A cloth thigh cuff is made of a front and a rear panel, joined by an upright seam on the inside of the thigh. There the wearer's legs brush past each other at every step. This part covers the seam.

- It is sewn to the cuff's outer face, centred on the seam.
- At the seam the outer face is rounded to a radius of 51.5 mm about an upright axis.
- Measured up from the cuff's lower edge, the cuff is 69 mm high at the seam, and 67 mm high 10 mm in front of it. Edge binding covers the lowest 7 mm and the highest 7 mm, and the part must not lie on it.
- It carries no pull; the seam does that. It has to stand rubbing, sweat and dust, and must not stiffen the cuff.
- One on each cuff, 6,000 a year.

Rubbing is the only load, so the cover should be tough, flat and free of raw edges. Webbing 1 mm thick suits that, cut from the roll with a heated rule that seals the cut.

Where the cuff is lowest under the piece, at its front side, the bindings leave 53 mm of open height, from 7 to 60 mm. The piece is 50 mm high and sits from 7.5 to 57.5 mm, so it clears both and adds no third layer at the edges.

Round the thigh it measures 20 mm, which puts 10 mm on each panel: enough for a row of stitches at each side, away from the seam itself. It is sewn on to the cuff's curve, with its own middle at a radius of 52 mm, half its thickness outside the cuff's face. Sewn on flat and bent afterwards, it would be about 0.8 mm too short for the outside of the curve, and the cuff under it would pucker.

The part in build123d (millimetres):

```python
"""Seam tape. Covers the seam between the cuff's rear and front panels, on the inside of the thigh.
The origin is at the piece's mid-height, 32.5 mm above the cuff's lower edge; x runs round the thigh, y along the seam and z out from the cuff."""

import math
from collections import namedtuple
from build123d import *

LEFT, RIGHT = -1, 1
WEB_T = 1
CUFF_FOLD = 50
CUFF_T = 3
SEAM_W = 20
SEAM_L = 50
SEAM_SLOPE = 9


def curve(points):
    """A line through two points, an arc through three, a spline through more."""
    if len(points) > 3:
        return Edge.make_spline(points, parameters=list(range(len(points))))
    return Edge.make_three_point_arc(*points) if len(points) == 3 else Edge.make_line(*points)


def closed(faces):
    """The solid that faces shut in."""
    solid = Solid(Shell(faces))
    return solid if solid.volume > 0 else Solid(Shell([-face for face in faces]))


def handed(point, side):
    x, y, z = Vector(point)
    return Vector(side * x, y, z)


Course = namedtuple("Course", "points runs faces folds side")
Fold = namedtuple("Fold", "axis ahead onward way angle radius reach")


def course(rows, half, side=RIGHT, flat=1.6, ends=8):
    """A strap's way: straight runs between rows (point, largest radius, facing of the next run), joined by folds as round as there is room for.
    A run without a facing lies as a straight strap falls. half: half the width; flat, ends: the least straight between two folds, and at each end."""
    rows = [(*r, None, None)[:3] for r in rows]
    points = [handed(r[0], side) for r in rows]
    runs = [(b - a).normalized() for a, b in zip(points, points[1:])]
    square = lambda k: (handed(rows[k][2], side) - runs[k] * handed(rows[k][2], side).dot(runs[k])).normalized()
    is_tight = lambda k: (rows[k][1] or 9) < 5

    def fall(face, span, twists):
        for k, twist in zip(span, twists):
            change = (runs[k] - runs[k - 1]).normalized()
            face = change * (2 * face.dot(change)) - face
            yield (face := face * math.cos(twist) + runs[k].cross(face) * math.sin(twist))

    faces, last = [square(0)], len(runs) - 1
    for key in sorted(({k for k in range(1, last + 1) if rows[k][2] is not None} | {last}) - {0}):
        span = range(len(faces), key + 1)
        twists = [0] * len(span)
        if rows[key][2] is not None:
            fallen = list(fall(faces[-1], span, twists))[-1]
            twist = math.atan(fallen.cross(square(key)).dot(runs[key]) / fallen.dot(square(key)))
            shares = [(runs[k] - runs[k - 1]).length * (1e-6 if is_tight(k) else 1) for k in span]
            twists = [twist * share / sum(shares) * (-1) ** (key - k) for k, share in zip(span, shares)]
        faces += list(fall(faces[-1], span, twists))
    folds = []
    for k in range(1, last + 1):
        axis = faces[k - 1].cross(faces[k]).normalized()
        axis *= math.copysign(1, axis.dot(faces[k].cross(runs[k])))
        ahead, onward = axis.cross(faces[k - 1]), axis.cross(faces[k])
        folds.append(Fold(axis, ahead, onward, math.copysign(1, onward.dot(faces[k - 1])), math.radians(ahead.get_angle(onward)), 0, 0))
    edges = [track(Course(points, runs, faces, folds, side), k * half) for k in (-1, 1)]
    taken = [ends, *(rows[k][1] * math.tan(f.angle / 2) / f.ahead.dot(runs[k - 1]) if is_tight(k) else None for k, f in enumerate(folds, 1)), ends]
    for k, fold in enumerate(folds, 1):
        room = min(((e[j + 1] - e[j]).dot(runs[j]) - flat - (taken[other] or 0)) / (1 + (taken[other] is None)) * way.dot(runs[j])
                   for e in edges for j, other, way in ((k - 1, k - 1, fold.ahead), (k, k + 1, fold.onward)))
        radius = rows[k][1] if is_tight(k) else min(rows[k][1] or 300, room / math.tan(fold.angle / 2))
        folds[k - 1] = fold._replace(radius=radius, reach=radius * math.tan(fold.angle / 2))
    return Course(points, runs, faces, folds, side)


def track(way, across):
    """The corners of a line that lies so far beside the middle of a course: one size, or one for each row."""
    across = across if isinstance(across, list) else [across] * len(way.points)
    sides = [face.cross(run) for face, run in zip(way.faces, way.runs)]
    steps = [sides[0], *(f.axis * (2 / f.axis.dot(a + b)) for f, a, b in zip(way.folds, sides, sides[1:])), sides[-1]]
    return [p + step * (w * way.side) for p, step, w in zip(way.points, steps, across)]


def seam(way, across, lift, trim=(0, 0)):
    """That line, lifted off the course and cut short by trim at its ends: the points of each run and each fold in turn."""
    corners = track(way, across)
    cut = lambda k, j, run, by: corners[k] + (corners[j] - corners[k]) * (by / abs((corners[j] - corners[k]).dot(run)))
    spans, start = [], cut(0, 1, way.runs[0], trim[0]) + way.faces[0] * lift
    for k, f in enumerate(way.folds, 1):
        before, after = corners[k] - corners[k - 1], corners[k + 1] - corners[k]
        m0, m1 = before.dot(f.axis) / before.dot(f.ahead), after.dot(f.axis) / after.dot(f.onward)
        centre, length, arc = corners[k] - f.ahead * f.reach + way.faces[k - 1] * (f.way * f.radius), f.radius * f.angle, []
        for t in (i / 8 for i in range(9)):
            along = (1 - t) ** 2 * m0 * (t * length - (1 + 2 * t) * f.reach) + t * t * m1 * ((3 - 2 * t) * f.reach + (t - 1) * length)
            face = way.faces[k - 1] * math.cos(t * f.angle) - f.ahead * (f.way * math.sin(t * f.angle))
            arc.append(centre + f.axis * along + face * (lift - f.way * f.radius))
        spans += [[start, arc[0]], arc]
        start = arc[-1]
    return [*spans, [start, cut(-1, -2, way.runs[-1], trim[1]) + way.faces[-1] * lift]]


def layer(way, edges, low, high, trim=(0, 0), corner=0):
    """One thickness of cloth or foam along a course, between two edges, its ends rounded by corner."""
    lines = [seam(way, across, lift, trim) for across, lift in ((edges[0], low), (edges[1], low), (edges[1], high), (edges[0], high))]
    skin = [Face(Wire.make_polygon([line[end][end] for line in lines])) for end in (0, -1)]
    for one, other in zip(lines, lines[1:] + lines[:1]):
        skin += [Face(Wire.make_polygon([*a, *b[::-1]])) if len(a) == 2 else Face.make_surface_from_curves(curve(a), curve(b)) for a, b in zip(one, other)]
    solid = closed(skin)
    tips = [(lines[i][end][end] + lines[3 - i][end][end]) / 2 for end in (0, -1) for i in (0, 1)]
    return solid.fillet(corner, [min(solid.edges(), key=lambda e: (e.center() - tip).length) for tip in tips]) if corner else solid


def cloth(way, edges, low, high, trim=(0, 0), corner=0):
    with BuildPart() as piece:
        add(layer(way, edges, low, high, trim, corner))
    return piece.part


SEAM_R = CUFF_FOLD + (CUFF_T + WEB_T) / 2


def seam_tape_way():
    end = Vector(SEAM_W / 2, 0).rotate(Axis.Y, SEAM_SLOPE)
    return course([(handed(end, LEFT), None, (0, 0, 1)), ((0, 0, 0), SEAM_R), (end,)], 1, ends=0)


way = seam_tape_way()
width = SEAM_L
thick = WEB_T

result = cloth(way, (-width / 2, width / 2), -thick / 2, thick / 2)
```
